This piece joins a drone's fixed arm stub to the arm, which folds 90 degrees down. Take x outward from the stub's end and z up from the arm's axis. The stub is an octagonal tube, 22 x 35 mm with 5 mm corners and a 1.5 mm wall, with 3.2 mm holes in roof and floor at x = -6.5. The arm turns on a 4 mm pin at x = 10, z = -15. Its knuckle is 23 mm wide over the bushes; its boom, 22 x 35 mm, starts at x = 20. Folded, the knuckle's heel rests at x = 4, from z = -21 to -25. An M5 lock screw at x = 26, with a 3.95 mm waist and 6 mm of thread, enters the arm from above, lifts 8 mm and must stay captive. Sleeved leads need 13 x 17.5 mm, from z = -8 up. Thrust is 45 N, 264 mm beyond the pin. Yearly need: 800.

Thrust turns the arm upward with 11.9 N m, so I give the fork a solid roof for the boom to press on, 8 mm thick and 37 mm out from the stub. The load at its edge is 11.9 / 0.027 = 440 N. The channel below is 23.2 mm wide between 2.4 mm cheeks, and its upper corners are bevelled to suit the boom.

The back wall is 4 mm thick and runs down to z = -26, past the cheeks, as the stop for the folded heel. A 20 mm spigot, 0.2 mm under the stub's bore on each side, leaves room for epoxy and takes two M3 screws.

The lock's hole is 5.5 mm from below and only 4.2 mm through the top 1.5 mm. The waist slides there, the thread cannot pass, and the open screw hides in the roof. All this mills from a 6061 block, mostly from its two ends.

CAD program (build123d, mm):

```python
"""Fold fork. Spigot in the stub, back wall, and a channel that opens downward. Thrust presses the boom against its roof."""

import math
from build123d import *

M5_CLEAR = 5.5
LEAD_IN = 0.4
BOOM_W, BOOM_H, BOOM_CORNER, BOOM_EDGE = 22, 35, 5, 2.5  # octagonal tube
BOOM_WALL = 1.5
BOND = 0.2  # a side, where epoxy takes up the scatter of a tube's section
FITTING_W = 28
FITTING_H = 40
FORK_R = 126
FORK_L, FORK_WALL, FORK_GAP, FORK_PLAY = 37, 4, 23.2, 0.4
FORK_SPIGOT, FORK_SCREW = 20, 6.5
FORK_LIP = 6  # the back wall goes on below the channel, as the stop for the folded arm
WAY_FLOOR = -8
FORK_WAY = (13, 17.5, 4.2)
FOLD_R = 136
FOLD_Z = -15
FOLD_PIN = 4
LOCK_R = 152
FORK_ROOF, FORK_EAVE, LOCK_WEB = 8, 9, 1.5  # the open lock's thread lies in the roof, under the web
LOCK_WAIST_HOLE = 4.2
FORK_TOP = BOOM_H / 2 + FORK_ROOF
ABOVE = (Align.CENTER, Align.CENTER, Align.MIN)


def octagon(w, h, corner, edge):
    with BuildSketch() as outline:
        Rectangle(w, h)
        chamfer(outline.vertices(), corner)
        fillet(outline.vertices(), edge)
    return outline.sketch


def boom_outline(grow=0.0):
    """The boom's outside, grown or shrunk all round."""
    return octagon(BOOM_W + 2 * grow, BOOM_H + 2 * grow, BOOM_CORNER + grow * (2 - math.sqrt(2)), BOOM_EDGE + grow)


def way_z(way):
    return WAY_FLOOR + way[1] / 2


def wire_way(way):
    with BuildSketch() as section:
        with Locations((0, way_z(way))):
            RectangleRounded(*way)
    return section.sketch


def across(x):
    """The plane square to an arm at x."""
    return Plane.YZ.offset(x)


def bore(at, way, d, depth, lead=0.0):
    """A flat-bottomed hole from a face, with a lead-in chamfer."""
    with Locations(Plane(at, z_dir=way)):
        Cylinder(d / 2, depth, align=ABOVE, mode=Mode.SUBTRACT)
        if lead:
            Cone(d / 2 + lead, d / 2, lead, align=ABOVE, mode=Mode.SUBTRACT)


with BuildSketch() as channel:
    Rectangle(FORK_GAP, 2 * FITTING_H, align=(Align.CENTER, Align.MAX))
    chamfer(channel.vertices().group_by(Axis.Y)[-1], BOOM_CORNER + (FORK_GAP - BOOM_W) / 2 - FORK_PLAY * math.sqrt(2))
    fillet(channel.vertices().filter_by_position(Axis.Y, -FITTING_H, 1), 4.2)
    with Locations((0, -(BOOM_H + FITTING_H) / 2)):
        Rectangle(2 * FITTING_W, FITTING_H, align=(Align.CENTER, Align.MAX))
with BuildPart() as fork:
    with BuildSketch(across(0)) as outline:
        with Locations((0, FORK_TOP)):
            Rectangle(FITTING_W, FORK_TOP + FITTING_H / 2 + FORK_LIP, align=(Align.CENTER, Align.MAX))
        chamfer(outline.vertices().group_by(Axis.Y)[0], FORK_LIP - 0.5)
        chamfer(outline.vertices().group_by(Axis.Y)[-1], FORK_EAVE)
        fillet(outline.vertices(), 1)
    extrude(amount=FORK_L)
    with BuildSketch(across(0)):
        add(boom_outline(-BOOM_WALL - BOND))
    extrude(amount=-FORK_SPIGOT)
    chamfer(fork.edges().group_by(Axis.X)[0], LEAD_IN)
    with BuildSketch(across(FORK_WALL)):
        with Locations((0, BOOM_H / 2)):
            add(channel.sketch)
    extrude(amount=FORK_L, mode=Mode.SUBTRACT)
    extrude(across(-FORK_SPIGOT) * wire_way(FORK_WAY), FORK_SPIGOT + FORK_WALL, mode=Mode.SUBTRACT)
    bore((FOLD_R - FORK_R, -FITTING_W / 2, FOLD_Z), (0, 1, 0), FOLD_PIN, FITTING_W)
    bore((LOCK_R - FORK_R, 0, BOOM_H / 2), (0, 0, 1), M5_CLEAR, FORK_ROOF - LOCK_WEB)
    bore((LOCK_R - FORK_R, 0, FORK_TOP), (0, 0, -1), LOCK_WAIST_HOLE, LOCK_WEB)
    bore((-FORK_SCREW, 0, BOOM_H / 2), (0, 0, -1), 3, BOOM_H)  # M3

result = fork.part
```
